When a chain dispenser is not in use, the chain's free end is parked on this catch, which must let a link on and off with a gloved finger and never lose it by itself. It sits on a 1.7 mm plastic deck with a 10.3 mm hole, and turns there to follow the pull. Taking the hole's axis and the deck's top as datum, the deck is flat for 14 mm toward the nearest rim, which stands 9 mm above the deck from 25 mm out, 55 mm is free above, and a slotted washer 3 mm thick with a 7.2 mm seat slides in from the side against the deck's back. The links have a bar 7.7 x 7 mm and an eye 16.8 mm wide, and a tug on them may reach 80 N, along the deck or straight off it; 30,000 a year, outdoors.

Spring and hook in one piece call for nylon, PA6. It is moulded on its side and parted down the middle, so shank, bend and tongue are one outline 5.5 mm wide, joined to an 18 mm round head.

The tongue springs from a post beside the head and ends 4 mm behind the tip, so a link can push in but not out. It is 25 mm long and 1.5 mm thick at the root; letting a 7 mm bar pass strains it about 2.4%. Small barbs on tongue and tip lock if a link bows the tongue outward.

The stem is 10 mm, with a 7 mm neck for the washer and a knob behind it. A 3 mm bore keeps its section even. The bend reaches 58 mm from the hole's axis, so the hook does not turn full circle: from pointing straight away from the nearest rim it turns 114 degrees each way, then the bend stops against that rim. It follows a pull toward the rim only that far.

Along the deck, 80 N gives about 30 MPa in the ribbed shank. Straight off the deck it would give 84 MPa, and moist nylon yields near 40. That target is missed: I rate the hook at 30 N off the deck and keep it slim.

The model, in FreeCAD:

```python
"""Hook."""

import math

import FreeCAD as App
import Part
from FreeCAD import Vector

LID_WALL = 1.7
HEAD_D, HEAD_T, HEAD_DOME, HOOK_W = 18, 3.8, 0.5, 5.5
SHANK_T, HEEL_T, HOOK_RIB_W, HOOK_RIB_H = 4, 5.8, 3.5, 2.5
BEND_Y, BEND_R, THROAT_R = -47, 11, 6
TIP_Y, TIP_Z, TIP_T = -36, 18.3, 2
POST_Y, POST_L, POST_H = -9.5, 5.5, 11
GUSSET_L = 4  # carries the shank's depth onto the head
TONGUE_T = 1.5
TONGUE_TIP_T = 1
TONGUE_BOW = (-26, 14.8)
TONGUE_END = (-40, 16.5)
BARB_L, BARB_H = 1.4, 0.8  # barbs on tongue and tip lock when a link bows the tongue outward
STEM_D, NECK_D, STEM_BORE, KNOB_H, END_PLAY = 10, 7, 3, 3, 0.2  # the retainer slides into the stem's neck
RETAINER_T = 3

root, spring, rib = POST_Y - POST_L, POST_H - TONGUE_T, SHANK_T + HOOK_RIB_H  # where the tongue leaves the post
(bow_y, bow_z), (end_y, end_z) = TONGUE_BOW, TONGUE_END


def make_face(start, steps):
    """Face inside a closed path; a step is a line's end or an arc's (middle, end)."""
    edges = []
    for step in steps:
        if isinstance(step, tuple):
            middle, end = step
            edges.append(Part.Arc(start, middle, end).toShape())
        else:
            end = step
            edges.append(Part.LineSegment(start, end).toShape())
        start = end
    return Part.Face(Part.Wire(edges))


def round_corner(before, corner, after, r):
    """Steps that round the corner between two lines."""
    u = (before - corner).normalize()
    v = (after - corner).normalize()
    half = u.getAngle(v) / 2
    length = r / math.tan(half)
    middle = corner + (u + v).normalize() * (r / math.sin(half) - r)
    return [corner + u * length, (middle, corner + v * length)]


def at(y, z):
    """Point on the hook's side."""
    return Vector(-HOOK_W / 2, y, z)


gusset_top = at(POST_Y + GUSSET_L, HEAD_T)
post_foot, post_top, post_back = at(POST_Y, rib), at(POST_Y, POST_H), at(root, POST_H)
tip_low, tip_top = at(TIP_Y, TIP_Z - 0.2), at(TIP_Y, TIP_Z + TIP_T)
bend_top, bend_mid = at(BEND_Y, 2 * BEND_R), at(BEND_Y, BEND_R)

# the rounding between the tip's back and the bend touches the line and, from inside, the bend's circle
blend_r = 8
along = (tip_top - bend_top).normalize()
inward = Vector(0, along.z, -along.y)
offset = bend_top + inward * blend_r - bend_mid
reach = offset.dot(along)
shift = -reach - math.sqrt(reach**2 - offset.dot(offset) + (BEND_R - blend_r) ** 2)
blend_mid = bend_mid + offset + along * shift
to_bend = (blend_mid - bend_mid).normalize()
blend_start = bend_top + along * shift
blend_middle = blend_mid + (to_bend - inward).normalize() * blend_r
blend_end = bend_mid + to_bend * BEND_R

side = make_face(
    at(BEND_Y, 0),
    [
        at(POST_Y + GUSSET_L, 0),
        gusset_top,
        *round_corner(gusset_top, post_foot, post_top, 1.5),
        *round_corner(post_foot, post_top, post_back, 1),
        post_back,
        (at(bow_y, bow_z), at(end_y + BARB_L, end_z)),
        at(end_y + BARB_L, end_z + BARB_H),
        at(end_y + BARB_L / 2, end_z + BARB_H),
        at(end_y, end_z),
        at(end_y, end_z - TONGUE_TIP_T),
        (at(bow_y, bow_z - (TONGUE_T + TONGUE_TIP_T) / 2), at(root, spring)),
        (at(root + 2, (spring + rib) / 2), at(root, rib)),
        at(root - HOOK_RIB_H, SHANK_T),
        at(TIP_Y, SHANK_T),
        at(BEND_Y, HEEL_T),
        (at(BEND_Y - THROAT_R, BEND_R - 0.5), at(BEND_Y, TIP_Z - 0.5)),
        at(end_y, TIP_Z),
        at(TIP_Y - BARB_L, TIP_Z),
        at(TIP_Y - BARB_L, TIP_Z - BARB_H),
        at(TIP_Y - BARB_L + 0.5, TIP_Z - BARB_H),
        tip_low,
        *round_corner(tip_low, tip_top, bend_top, 1),
        blend_start,
        (blend_middle, blend_end),
        (at(BEND_Y - BEND_R, BEND_R), at(BEND_Y, 0)),
    ],
)

hook = side.extrude(Vector(HOOK_W, 0, 0))
bend_edges = sorted(hook.Edges, key=lambda edge: edge.CenterOfMass.y)[:2]  # both outer edges of the bend
hook = hook.makeFillet(0.8, bend_edges)

# rib along the shank
rib_points = [(root, 1), (root, rib), (end_y + 8, rib), (end_y, HEEL_T), (BEND_Y, HEEL_T), (BEND_Y, 1), (root, 1)]
rib_wire = Part.makePolygon([Vector(-HOOK_RIB_W / 2, y, z) for y, z in rib_points])
shank_rib = Part.Face(rib_wire).extrude(Vector(HOOK_RIB_W, 0, 0))

# the head; behind it a cored stem with a neck and a knob
rim, stem, neck, bore = HEAD_D / 2, STEM_D / 2, NECK_D / 2, STEM_BORE / 2
knob = -LID_WALL - END_PLAY - RETAINER_T
dome_r = ((rim - 0.6) ** 2 + HEAD_DOME**2) / (2 * HEAD_DOME)
dome_mid = Vector(rim / 2, 0, HEAD_T + HEAD_DOME - dome_r + (dome_r**2 - (rim / 2) ** 2) ** 0.5)
head = make_face(
    Vector(0, 0, HEAD_T + HEAD_DOME),
    [
        (dome_mid, Vector(rim - 0.6, 0, HEAD_T)),
        Vector(rim, 0, HEAD_T - 0.6),
        Vector(rim, 0, 0.1),
        Vector(stem, 0, 0),
        Vector(stem, 0, -LID_WALL),
        Vector(neck, 0, -LID_WALL),
        Vector(neck, 0, knob),
        Vector(stem, 0, knob),
        Vector(stem, 0, knob - KNOB_H + 1),
        Vector(stem - 1, 0, knob - KNOB_H),
        Vector(bore, 0, knob - KNOB_H),
        Vector(bore - 0.1, 0, 1),
        Vector(0, 0, 1),
        Vector(0, 0, HEAD_T + HEAD_DOME),
    ],
).revolve(Vector(0, 0, 0), Vector(0, 0, 1), 360)

result = hook.fuse(shank_rib).fuse(head).removeSplitter()
Part.show(result)
```
